- Carries the spindle, code disc and circuit board of a motor's encoder.
- z = 0 is the joint with the motor; z points to the rear.
- Motor side: an 83 mm square seat with a 50 mm bore to seal in, and four M4 threads at radius 45, at 45° to the sides.
- Spindle: two 608 bearings, 22 mm outside, at z = -4 to 3 and 7 to 14. A spring pushes their outer rings apart with 30 N. Races must stay round.
- Coupling hub, on the spindle's front end and turning with it: 11 mm across from z = -4 to -6.5, then 22 mm across to z = -16.
- Code disc: 48 mm across, at z = 17 to 18.
- Board: 66 mm across, underside at z = 20.8, three M2.5 screws at radius 28.5, 120° apart.
- Cap: face at z = 9, 74 mm bore to seal in, four M3 at radius 45, each 11° past an M4.
- Up to 3,500 rpm and 105 °C; coolant outside.
- 3,000 a year.

Thin walls, pockets and slim posts in one small piece suit pressure die casting in A380. Only seats, spigots and threads are machined.

Both bearings share one straight bore in a 30 mm boss, which leaves a 4 mm wall. The bore is 22.02 mm, for bonding: a press fit would squeeze the races out of round. A 2 mm shoulder at the front end sets the first bearing's place.

Three posts rise from the floor to z = 20.8 and set the board's distance from the code disc. At radius 28.5 they pass clear of the disc's edge.

The spigots are 49.95 and 73.95 mm across, each with its own O-ring groove, so base and cap seal separately. Four pockets from the front leave a 3 mm floor, ribs and bosses for the screws, which keeps thick lumps out of the casting.

CAD program (build123d, mm):

```python
"""Encoder base."""

from functools import cache
from math import cos, radians, sin, tan
from build123d import *

SPIGOT_H = 6
SLIP, BIG_SLIP = 0.05, 0.1  # play of pilots under and over 100 across
DRAFT = 1.2
CORE_DRAFT = 2
LEAD = 0.5
ROOT_R = 2
SKIN = 0.6
PITCH = {2.5: 0.45, 3: 0.5, 4: 0.7, 5: 0.8, 8: 1.25}
TAP_DRILL = {2.5: 2.05, 3: 2.5, 4: 3.3, 5: 4.2, 8: 6.8}
ENCODER_W, ENCODER_CORNER_D, BASE_T, BASE_PARTING = 83, 101, 9, 7.5
ENCODER_SCREW_R, BASE_ANGLES, CAP_ANGLES = 45, (45, 135, 225, 315), (56, 146, 236, 326)
BASE_HOLE = 4.5
CAP_THREAD = 6
BASE_PILOT_D, BASE_PILOT_BORE, BASE_PILOT_H, PILOT_GROOVE = 50, 42, 6, (47.7, 2, 1.2)
LIP_D, LIP_BORE, LIP_GROOVE, BASE_WALL = 74, 67, (71.7, 2, 1.2), 3
BASE_BOSS_D, BASE_SHOULDER_D, BASE_SHOULDER_T = 30, 19, 2
POST_R, POST_D, POST_TOP, POST_ANGLES, POST_THREAD = 28.5, 6, 20.8, (0, 120, 240), 7.5
SMALL_BEARING = (8, 22, 7, 12.5, 19)  # 608
GLUE_GAP = 0.02
TABLE_T = 2
TABLE_GAP = 1
TABLE_TOP = 17
SEAT_FROM, SEAT_TO = BASE_SHOULDER_T - BASE_PILOT_H, TABLE_TOP - TABLE_T - TABLE_GAP


def polar(radius, angle):
    return radius * cos(radians(angle)), radius * sin(radians(angle))


def around(radius, angles, z=0):
    """Places on a circle, each with its x pointing outward."""
    return [Pos(*polar(radius, a), z) * Rot(0, 0, a) for a in angles]


def lean(height, angle=CORE_DRAFT):
    return height * tan(radians(angle))


def outline(*corners, plane=Plane.XY):
    """A polygon; a third number rounds that corner."""
    with BuildSketch(plane) as shape:
        Polygon(*[c[:2] for c in corners], align=None)
        for x, y, radius in (c for c in corners if len(c) == 3):
            fillet(shape.vertices().sort_by_distance((x, y, 0))[0], radius)
    return shape.sketch


def section(*corners):
    """Half the section of a round piece, as (radius, z)."""
    return outline(*corners, plane=Plane.XZ)


def drafted(sketch, z0, z1, angle=DRAFT):
    """The sketch drawn from z0 to z1, narrowing as it goes."""
    prisms = [Solid.extrude(f, (0, 0, abs(z1 - z0))) for f in sketch.faces()]
    solids = [p.draft(p.faces().filter_by(Plane.XY, reverse=True), Plane.XY, angle) for p in prisms]
    return [(s if z1 > z0 else s.mirror(Plane.XY)).moved(Pos(0, 0, z0)) for s in solids]


def cored(sketch, z0, z1, radius=ROOT_R, angle=CORE_DRAFT):
    """Drafted pockets from z0 down to a rounded floor at z1."""
    return [s.fillet(radius, s.faces().sort_by(Axis.Z, reverse=z1 > z0)[0].edges()) for s in drafted(sketch, z0, z1, angle)]


def cone(diameter, z0, z1, angle=CORE_DRAFT):
    """A boss or core pin that has this diameter at z0 and narrows toward z1."""
    with BuildPart() as pin:
        revolve(section((0, z0), (diameter / 2, z0), (diameter / 2 - lean(abs(z1 - z0), angle), z1), (0, z1)), Axis.Z)
    return pin.part


def drill_depth(size, depth):
    return depth + 1.6 * PITCH[size]


def tapped(size, depth):
    """A blind tapped hole down from z = 0, with its drilled end."""
    core, end = TAP_DRILL[size] / 2, drill_depth(size, depth)
    with BuildPart() as hole:
        revolve(section((0, 1), (size / 2, 1), (size / 2, -depth), (core, -depth), (core, -end), (0, -end - core * tan(radians(20)))), Axis.Z)
    return hole.part


def spigot(diameter, z, height, groove):
    """From a joint face at z out along a spigot with its O-ring groove; a negative height points forward."""
    r, way, (root, width, land) = (diameter - (BIG_SLIP if diameter > 100 else SLIP)) / 2, 1 if height > 0 else -1, groove
    return [(r, z), (r, z + way * land), (root / 2, z + way * land), (root / 2, z + way * (land + width)),
            (r, z + way * (land + width)), (r, z + height - way * LEAD), (r - LEAD, z + height)]


def recess(diameter, z, depth):
    """From a joint face at z down a bore with a lead-in; a negative depth goes forward."""
    way = 1 if depth > 0 else -1
    return [(diameter / 2 + LEAD, z), (diameter / 2, z + way * LEAD), (diameter / 2, z + depth)]


@cache
def encoder_outline():
    with BuildSketch() as shape:
        Rectangle(ENCODER_W, ENCODER_W)
        Circle(ENCODER_CORNER_D / 2, mode=Mode.INTERSECT)
    return shape.sketch


def base_bays():
    """Four pockets that leave a wall, ribs and the screws' bosses."""
    wall, screw, cap = ENCODER_W / 2 - BASE_WALL, polar(ENCODER_SCREW_R, BASE_ANGLES[0])[0] - 5.3, Vector(polar(ENCODER_SCREW_R, CAP_ANGLES[0])) - (3.4, 3.4)
    with BuildSketch() as bay:
        add(outline((wall, 1.5, 1.5), (wall, screw, 1.5), (screw, screw, 4), (screw, cap.Y, 1.5), (cap.X, cap.Y, 2), (cap.X, wall, 1.5), (1.5, wall, 1.5), (1.5, 1.5)))
        Circle(BASE_PILOT_D / 2 + SKIN, mode=Mode.SUBTRACT)
        fillet(bay.vertices().sort_by_distance((0, 0, 0))[:2], 1.5)
    return [bay.sketch.rotate(Axis.Z, k * 90) for k in range(4)]


@cache
def cast_encoder_base():
    front, rear, boss_top = -BASE_PILOT_H - SKIN, BASE_T + SPIGOT_H + SKIN, SEAT_TO
    seat, hole, under = SMALL_BEARING[1] / 2 - SKIN / 2, BASE_SHOULDER_D / 2, BASE_T - BASE_WALL
    with BuildPart() as base:
        add(drafted(encoder_outline(), BASE_PARTING, -SKIN, CORE_DRAFT))
        add(drafted(encoder_outline(), BASE_PARTING, BASE_T + SKIN, 5))
        add(cone(BASE_PILOT_D + 2 * SKIN, 0, front))
        add(cone(LIP_D + 2 * SKIN, BASE_T, rear))
        revolve(section((BASE_PILOT_BORE / 2, front), (BASE_PILOT_BORE / 2 - 0.5, under, 1), (BASE_BOSS_D / 2 + 0.1, under, 1),
                        (BASE_BOSS_D / 2 - 0.4, front)), Axis.Z, mode=Mode.SUBTRACT)
        revolve(section((0, front), (hole + 0.2, front), (hole, SEAT_FROM + SKIN), (seat - lean(SEAT_TO - SEAT_FROM, 1.5), SEAT_FROM + SKIN),
                        (seat, boss_top), (BASE_BOSS_D / 2, boss_top), (BASE_BOSS_D / 2 + 0.3, BASE_T, 1),
                        (LIP_BORE / 2 - 0.3, BASE_T, 0.8), (LIP_BORE / 2, rear), (0, rear)), Axis.Z, mode=Mode.SUBTRACT)
        with Locations(*around(POST_R, POST_ANGLES)):  # posts for the board
            add(cone(POST_D + 0.4, BASE_T - 1, POST_TOP + SKIN))
        for bay in base_bays():
            add(cored(bay, -SKIN, under, 0.8, 3), mode=Mode.SUBTRACT)
        with Locations(*around(ENCODER_SCREW_R, BASE_ANGLES)):
            add(cone(BASE_HOLE + 2 * lean(BASE_T + 2 * SKIN), BASE_T + SKIN, -SKIN), mode=Mode.SUBTRACT)
    return base.part


far, top = ENCODER_CORNER_D, BASE_T + SPIGOT_H
with BuildPart() as base:
    add(cast_encoder_base())
    revolve(section((far, 0), *spigot(BASE_PILOT_D, 0, -BASE_PILOT_H, PILOT_GROOVE), (0, -BASE_PILOT_H), (0, -10), (far, -10)), Axis.Z, mode=Mode.SUBTRACT)
    revolve(section((far, BASE_T), *spigot(LIP_D, BASE_T, SPIGOT_H, LIP_GROOVE), (LIP_BORE / 2 - 0.4, top), (LIP_BORE / 2 - 0.4, POST_TOP),
                    (BASE_BOSS_D / 2, POST_TOP), (BASE_BOSS_D / 2, SEAT_TO),
                    *recess(SMALL_BEARING[1] + GLUE_GAP, SEAT_TO, SEAT_FROM - SEAT_TO), (0, SEAT_FROM), (0, 30), (far, 30)), Axis.Z, mode=Mode.SUBTRACT)
    with Locations(*around(ENCODER_SCREW_R, CAP_ANGLES, BASE_T)):
        add(tapped(3, CAP_THREAD), mode=Mode.SUBTRACT)
    with Locations(*around(POST_R, POST_ANGLES, POST_TOP)):
        add(tapped(2.5, POST_THREAD), mode=Mode.SUBTRACT)

result = base.part
```
